A steering servo with its gearbox has to stand over the deck of a driverless pallet truck, pinion down, and this part holds it. Take the pinion's axis at deck level as datum. The gearbox's mounting face is 58 mm up: round, 80 mm across, 60 mm pilot, four M6 screws on a 70 mm circle. Below it hangs a pinion of 44 mm outside diameter. The ring gear that it drives has its axis 143 mm away in +y, is 250 mm across and fills the height from 4 to 29 mm; screw heads on it pass at up to 39 mm. Peak tooth force is 3.9 kN. The deck is 15.9 mm steel and may be tapped. Yearly need: 200.

The pinion pushes sideways with 3.9 kN, so the gearbox needs support on both sides of it. A hat-shaped bracket gives two legs from one laser-cut strip and no welds. I use 6.35 mm S235.

The legs stand 104 mm apart inside. With the bends taken off, that leaves 88 mm of flat top for the 80 mm gearbox. The strip is 70 mm deep but set off centre: it reaches only 18 mm towards the ring gear, so the legs stay about 10 mm clear of the teeth. The top alone widens to an 80 mm square, which bears the gearbox's whole round face. Its underside is 52 mm up, and the passing screw heads clear it by almost 13 mm.

A 60.2 mm hole centres the gearbox. The feet spread to 200 mm and take four M8 screws, outside the legs where a key reaches them from above.

The model, in build123d:

```python
"""Servo saddle."""

import math
from build123d import *

SKIN = 1.9
LIGHT = 3.04
MEDIUM = 4.76
PLATE = 6.35
DECK = 15.88
BEND_R = {SKIN: 2, LIGHT: 3.2, MEDIUM: 5.5, PLATE: 8}
CLEAR = {3: 3.4, 4: 4.5, 5: 5.5, 6: 6.6, 8: 9, 10: 11}  # screw holes
SIDES = (-1, 1)  # the two feet, toward -x and +x
DECK_Z = 330
DECK_TOP = DECK_Z + DECK
SERVO_Z = 404
SERVO_CASE = 80
SERVO_PILOT = 60
SERVO_PCD = 70
SADDLE_HALF, SADDLE_FOOT, SADDLE_HOLE_X, SADDLE_HOLE_Y = 52, 100, 84, (-38, 4)


def outline(*corners):
    """A flat face through corners (x, y), or (x, y, radius) where the corner is round."""
    spots, ends = [Vector(*c[:2]) for c in corners], []
    for k, corner in enumerate(corners):
        here, r = spots[k], corner[2] if len(corner) > 2 else 0
        back, on = (spots[k - 1] - here).normalized(), (spots[(k + 1) % len(spots)] - here).normalized()
        half = math.radians(back.get_angle(on)) / 2
        run = r / math.tan(half)
        ends.append((here + back * run, here + (back + on).normalized() * (r / math.sin(half) - r) if r else None, here + on * run))
    return joined_up(ends)


def joined_up(arcs):
    edges = []
    for (start, middle, end), following in zip(arcs, arcs[1:] + arcs[:1]):
        if middle is not None:
            edges.append(Edge.make_three_point_arc(start, middle, end))
        if (following[0] - end).length > 1e-6:
            edges.append(Edge.make_line(end, following[0]))
    return Face(Wire(edges))


def folded(t, *path, r=None):
    """The section of a bent sheet: one face follows the path, and the metal lies to its left."""
    r, spots = r or BEND_R[t], [Vector(*p) for p in path]
    lefts = [Vector(0, 0, 1).cross(b - a).normalized() for a, b in zip(spots, spots[1:])]
    face, back = [], []
    for spot, before, after in zip(spots, lefts[:1] + lefts, lefts + lefts[-1:]):
        turn, far = before.cross(after).Z, spot + (before + after) * (t / (1 + before.dot(after)))
        radii = (0, 0) if abs(turn) < 1e-6 else (r + t, r) if turn > 0 else (r, r + t)
        face.append((spot.X, spot.Y, radii[0]))
        back.append((far.X, far.Y, radii[1]))
    return outline(*face, *back[::-1])


def ring(pcd, count, start=0, centre=(0, 0)):
    turns = [math.radians(start + 360 * k / count) for k in range(count)]
    return [(centre[0] + pcd / 2 * math.cos(a), centre[1] + pcd / 2 * math.sin(a)) for a in turns]


high, wide = SERVO_Z - DECK_TOP - PLATE, SADDLE_HALF
with BuildPart() as saddle:
    with BuildSketch(Plane.XZ.offset(-18)):
        add(folded(PLATE, (-SADDLE_FOOT, 0), (-wide, 0), (-wide, high), (wide, high), (wide, 0), (SADDLE_FOOT, 0)))
    extrude(amount=70)
    with BuildSketch(Plane.XY.offset(high)):
        RectangleRounded(SERVO_CASE, SERVO_CASE, 6)
    extrude(amount=PLATE)
    with Locations((0, 0, high + PLATE)):
        Hole(SERVO_PILOT / 2 + 0.1)
        with Locations(*ring(SERVO_PCD, 4, 45)):
            Hole(CLEAR[6] / 2)
    with Locations(*[(s * SADDLE_HOLE_X, y, PLATE) for s in SIDES for y in SADDLE_HOLE_Y]):
        Hole(CLEAR[8] / 2)

result = saddle.part
```
